We need a block that presses a rubber bush round a 6 mm lead, on top of a motor's cover. Datum: the milled pad, with the lead's axis as centre and z up. The bush stands at z = 0.8 on a flat gasket that is 1 mm thick when free and should be squeezed to 0.8 mm. It tapers from 9.8 mm to 9.3 mm over a height of 5.7 mm, wants 0.3 mm of squeeze a side and needs about 1 mm free above it. Two M2 x 10 pan-head screws, with heads 4 mm across and 1.6 mm high, go into blind threads at x = ±9.2, 3.2 mm deep. The pad is 24.2 mm wide. Another part stands 6.5 mm in front of the lead's axis. Stay under 15 mm high. The place is splashed and reaches about 100 °C. Build rate: 50,000 motors a year, one block each.

Glass-filled PBT holds its shape under the screws at 100 °C and is moulded complete, with no cutting.

The block is 23.8 x 11.4 mm, so it fits the pad and stops 0.8 mm short of the part in front. Its inside is a cone, 9.2 mm at the foot and 8.6 mm at z = 7.6, which squeezes the bush by 0.3 mm a side and leaves 1.1 mm above it. A 2 mm roof with a 7.3 mm hole holds the bush down and lets the lead out.

The body starts at z = 0.8. Under each screw a 4 mm foot goes down to the pad, so the gasket is squeezed by a fixed amount however hard the screws are turned. The heads sit 2.2 mm deep in recesses open to the ends. With their seats at z = 7.4, the screws enter the pad by 2.6 mm and don't bottom. Four cored pockets beside the bush thin the heavy corners, against sink marks. The outside has 1° of draft.

The part in FreeCAD (millimetres):

```python
"""Encoder cable clamp."""

import math
import FreeCAD as App
import Part
from FreeCAD import Vector

CLEARANCE_HOLE = {2: 2.4, 2.5: 2.9, 3: 3.4}
PAN_HEAD = {2: (4, 1.6), 2.5: (5, 2.1), 3: (5.6, 2.4)}  # ISO 7045: across, high
GASKET_GAP = 0.8
BLOCK_W, BLOCK_L, BLOCK_H, BLOCK_CORNER, BLOCK_EDGE = 23.8, 11.4, 9.6, 2.8, 0.8
BLOCK_HOLE, BLOCK_SCREW_X, BLOCK_SINK_D, BLOCK_SINK = 7.3, 9.2, 5, 2.2
BLOCK_DIMPLE_D, BLOCK_DIMPLE_DEPTH, BLOCK_DIMPLE_Z = 1.6, 0.15, 5
BLOCK_ROOF = 2
BUSH_D = (9.2, 8.6)  # its room, at the foot and the top
BLOCK_POCKET_AT, BLOCK_POCKET_D, BLOCK_POCKET_TOP = (6.3, 3.3), 2.3, 6.2  # cored beside the bush
CLAMP_DRAFT = 1


def slope(degrees):
    return math.tan(math.radians(degrees))


def rounded_rectangle(width, length, radius, z):
    x, y = width / 2 - radius, length / 2 - radius
    centres = [(x, y), (-x, y), (-x, -y), (x, -y)]
    arcs = [
        Part.makeCircle(radius, Vector(cx, cy, z), Vector(0, 0, 1), 90 * i, 90 * (i + 1))
        for i, (cx, cy) in enumerate(centres)
    ]
    edges = []
    for i, arc in enumerate(arcs):
        following = arcs[(i + 1) % 4]
        edges += [arc, Part.makeLine(arc.Vertexes[-1].Point, following.Vertexes[0].Point)]
    return Part.Wire(edges)


def block_sinks():
    """The recesses for the encoder clamp's screw heads, which run out at its ends."""
    z = BLOCK_H - BLOCK_SINK
    sinks = []
    for side in (-1, 1):
        x = side * BLOCK_SCREW_X
        round_end = Part.makeCylinder(BLOCK_SINK_D / 2, BLOCK_SINK, Vector(x, 0, z))
        run_out = Part.makeBox(
            BLOCK_SINK_D, BLOCK_SINK_D, BLOCK_SINK,
            Vector(min(x, x + side * BLOCK_SINK_D), -BLOCK_SINK_D / 2, z),
        )
        sinks.append(round_end.fuse(run_out))
    return sinks


room = BLOCK_H - BLOCK_ROOF
inset = (BLOCK_H - GASKET_GAP) * slope(CLAMP_DRAFT)
clamp = Part.makeLoft([
    rounded_rectangle(BLOCK_W, BLOCK_L, BLOCK_CORNER, GASKET_GAP),
    rounded_rectangle(BLOCK_W - 2 * inset, BLOCK_L - 2 * inset, BLOCK_CORNER - inset, BLOCK_H),
], True, True)
clamp = clamp.makeFillet(BLOCK_EDGE, [e for e in clamp.Edges if e.CenterOfMass.z > BLOCK_H - 0.01])

cuts = block_sinks()
back = BLOCK_L / 2 - (BLOCK_DIMPLE_Z - GASKET_GAP) * slope(CLAMP_DRAFT)
cuts.append(Part.makeCone(
    BLOCK_DIMPLE_D / 2 + 2 * BLOCK_DIMPLE_DEPTH, BLOCK_DIMPLE_D / 2 - 2 * BLOCK_DIMPLE_DEPTH, 2 * BLOCK_DIMPLE_DEPTH,
    Vector(0, -back - BLOCK_DIMPLE_DEPTH, BLOCK_DIMPLE_Z), Vector(0, 1, 0),
))
cuts.append(Part.makeCone(BUSH_D[0] / 2, BUSH_D[1] / 2, room - GASKET_GAP, Vector(0, 0, GASKET_GAP)))  # its taper squeezes the bush
cuts.append(Part.makeCylinder(BLOCK_HOLE / 2, BLOCK_H + 2, Vector(0, 0, -1)))
for x in (-BLOCK_POCKET_AT[0], BLOCK_POCKET_AT[0]):
    for y in (-BLOCK_POCKET_AT[1], BLOCK_POCKET_AT[1]):
        cuts.append(Part.makeCone(
            BLOCK_POCKET_D / 2, BLOCK_POCKET_D / 2 - BLOCK_POCKET_TOP * slope(CLAMP_DRAFT),
            BLOCK_POCKET_TOP - GASKET_GAP, Vector(x, y, GASKET_GAP),
        ))
for cutter in cuts:
    clamp = clamp.cut(cutter)

for x in (-BLOCK_SCREW_X, BLOCK_SCREW_X):
    clamp = clamp.fuse(Part.makeCylinder(PAN_HEAD[2][0] / 2, GASKET_GAP, Vector(x, 0, 0)))
    clamp = clamp.cut(Part.makeCone(
        CLEARANCE_HOLE[2] / 2 + 0.07, CLEARANCE_HOLE[2] / 2, BLOCK_H - BLOCK_SINK, Vector(x, 0, 0),
    ))

result = clamp.removeSplitter()
Part.show(result)
```
